A wall between a robot's tower and cabinet carries the electronics and tower covers. Positions are left (+) or right (−) of centre / height from the floor, in mm.

- Welded frame, true to 1 mm, M5: ±80 and ±235 / 275 and 997.5; ±285.5 / 520 and 780.
- Covers, M5 from behind: ±256 / 470 and 930; ±212 / 450 and 900.
- Camera shelf, M5 from behind: ±35 / 802.
- M4 from the front only: computer 93.5 and 236.5 / 630 and 730; router 120 / 846.5 and 933.5; equipment rail −170 and −30 / 890; tower floor 0 and ±115 / 457.
- Circuit board, M3, 10 mm off the wall: −155, −50 and 55 / 580 and 700.
- Stay within 594 mm of width and between 250 and 1,010 mm high.
- About 3 kg of equipment; dry, hidden.
- 300 a year.

Everything here hangs on one plane, so a flat sheet does the job: 590 x 760 mm, 2 mm thick, laser-cut with all 39 holes in one pass. The laser places the holes relative to each other far better than a welded frame could.

The frame's error is taken up at the edge. Its twelve holes are 7.5 mm for M5 screws, which gives 1.25 mm each way, and flanged heads cover them. The ten holes for covers and camera shelf are 5.5 mm, so those parts line up with each other and not with the welds.

The equipment is fitted from the front, where nobody can hold a nut behind. Eleven holes of 5.4 mm therefore take pressed-in M4 nuts, and six of 4.2 mm take standoffs for the board.

Galvanised steel holds pressed-in nuts well, and in a dry, hidden place it needs no paint.

CAD program (FreeCAD, mm):

```python
"""Bulkhead."""

import FreeCAD as App
import Part
from FreeCAD import Vector

HALF = 300
EAVES = 1010
SKIN = 2
PANEL_LOW = 405
SLIT_Z = 802
TUBE = 25
SPINE = 40
CROSS_H = 50
PLATE_Z = 200
PLATE_T = 10
SPINE_Z = PLATE_Z + PLATE_T
CROSS_Z = SPINE_Z + SPINE
OUTER_X = HALF - SKIN
POST_X = OUTER_X - TUBE / 2
FRAME_SCREW_X = (-235, -80, 80, 235)
POST_SCREW_Z = (520, 780)
FLOAT_D = 7.5
BLOCK_X = 256
BLOCK_Z = (470, 930)
PILLAR_X = 212
PILLAR_Z = (450, 900)
MAIN_BOARD, MAIN_AT = (220, 130), (-50, 640)
BOARD_EDGE = 5
RAIL_X, RAIL_Z, RAIL_L = -100, 890, 170
COMPUTER, COMPUTER_AT, ROUTER, ROUTER_AT, EAR = (130, 180, 55), (165, 680), (84, 74, 25), (120, 890), 13
CLEARANCE = {3: 3.4, 4: 4.5, 5: 5.5, 6: 6.6, 8: 9, 10: 11}
CLINCH = {4: (5.4, 7.9), 5: (6.4, 8.7)}
SIDES = (1, -1)
Y = Vector(0, 1, 0)


def grid(centre, dx, dz):
    """The corners of a rectangle, or the ends of a line if one size is 0."""
    x, z = centre
    return [(x + u, z + v) for u in sorted({-dx / 2, dx / 2}) for v in sorted({-dz / 2, dz / 2})]


def holes(places, d):
    """Cutters through the skin at each place (x, z)."""
    return [Part.makeCylinder(d / 2, SKIN + 2, Vector(x, -1, z), Y) for x, z in places]


CROSS_MID = CROSS_Z + CROSS_H / 2
TOP_MID = EAVES - TUBE / 2
BULKHEAD_SCREWS = [(x, z) for x in FRAME_SCREW_X for z in (CROSS_MID, TOP_MID)] + [(s * POST_X, z) for s in SIDES for z in POST_SCREW_Z]
SHELL_BLOCKS = [(s * BLOCK_X, z) for s in SIDES for z in BLOCK_Z]
PILLARS = [(s * PILLAR_X, z) for s in SIDES for z in PILLAR_Z]
MAIN_W, MAIN_H = (size - 2 * BOARD_EDGE for size in MAIN_BOARD)
MAIN_HOLES = grid(MAIN_AT, MAIN_W, MAIN_H) + grid(MAIN_AT, 0, MAIN_H)
RAIL_SCREWS = [(RAIL_X + s * (RAIL_L / 2 - 15), RAIL_Z) for s in SIDES]
COMPUTER_HOLES = grid(COMPUTER_AT, COMPUTER[0] + EAR, 100)
ROUTER_HOLES = grid(ROUTER_AT, 0, ROUTER[1] + EAR)
COMPUTER_SCREWS = COMPUTER_HOLES + ROUTER_HOLES
CAMERA_SHELF_NUTS = [(s * 35, SLIT_Z) for s in SIDES]
TOWER_FLOOR_Z = PANEL_LOW + 2 * SKIN
TOWER_FLOOR_SCREWS = [(x, TOWER_FLOOR_Z + 48) for x in (-115, 0, 115)]
BULKHEAD_NUTS = RAIL_SCREWS + TOWER_FLOOR_SCREWS + COMPUTER_SCREWS

p = Part.makeBox(2 * (HALF - 5), SKIN, EAVES - CROSS_Z, Vector(-(HALF - 5), 0, CROSS_Z))
p = p.makeFillet(3, [e for e in p.Edges if abs(e.Length - SKIN) < 1e-6])
p = p.cut(
    holes(BULKHEAD_SCREWS, FLOAT_D)
    + holes(SHELL_BLOCKS + PILLARS + CAMERA_SHELF_NUTS, CLEARANCE[5])
    + holes(BULKHEAD_NUTS, CLINCH[4][0])
    + holes(MAIN_HOLES, 4.2)
)

result = p
Part.show(result)
```
